- One ring sits on each side of a bearing pair on a ball screw's end. It passes clamping force and thrust to the inner rings and gives a shaft seal something smooth to run on.
- Shaft: 12 h6, 36 mm long, its last 14 mm threaded M12 x 1. It holds two of these rings, two bearings 8 mm wide and a lock nut 8 mm wide.
- Seal: for a 16 mm running diameter, 3 mm wide, starting 1 mm from the bearing. It is already in place when the ring is pushed in.
- Bearing inner ring: 12 mm bore with 0.3 mm corners, 17 mm outside.
- The front ring rests on the screw's shoulder, 15 mm across, where the ball track cuts away up to a third of the face.
- Force: 3.3 kN of clamping plus 2.2 kN of thrust. Speed 3,000 rpm, in grease.
- 10,000 a year.

The seal needs a 16 mm rim that reaches past it on both sides: 1 + 3 + 1 = 5 mm of length. Two such rings, the bearings and the nut take 34 of the shaft's 36 mm.

It is a plain ring turned from C45 bright bar, with its 12 mm bore reamed slightly under size for honing. The faces are ground parallel, since any wedge would tilt the inner rings under the lock nut. The rim is ground for the seal's lip, and the ring is blackened.

Left soft, the rim would wear under the lip, which rubs at 2.5 m/s and needs at least 45 HRC to run on; bright C45 is well under 30. So the ring is hardened and tempered to 45 to 50 HRC ahead of grinding, and the bore is honed to size afterwards.

Chamfers of 0.5 mm at the rim lead the lip on. Those of 0.3 mm in the bore clear the corner at the shaft's shoulder.

The flat face runs from 12.6 to 15 mm, or 52 mm². With 5.5 kN on it the pressure is 106 MPa against the bearing, and about 160 MPa against the cut-away shoulder. Even unhardened C45 would bear both, so it is only the lip that calls for the hardness.

CAD program (CadQuery, mm):

```python
"""Collar."""

import cadquery as cq

BREAK = 0.5  # chamfer of the rim
BEARING_CORNER = 0.3
FIXED_D = 12
COLLAR_D, COLLAR_L = 16, 5  # rim and faces ground after hardening to 45 to 50 HRC

result = (
    cq.Workplane("XY")
    .circle(COLLAR_D / 2)
    .extrude(COLLAR_L / 2, both=True)
    .edges("%CIRCLE")
    .chamfer(BREAK)
    .faces(">Z")
    .workplane(origin=(0, 0, 0))
    .hole(FIXED_D)
    .edges(cq.selectors.RadiusNthSelector(0))
    .chamfer(BEARING_CORNER)
)
```
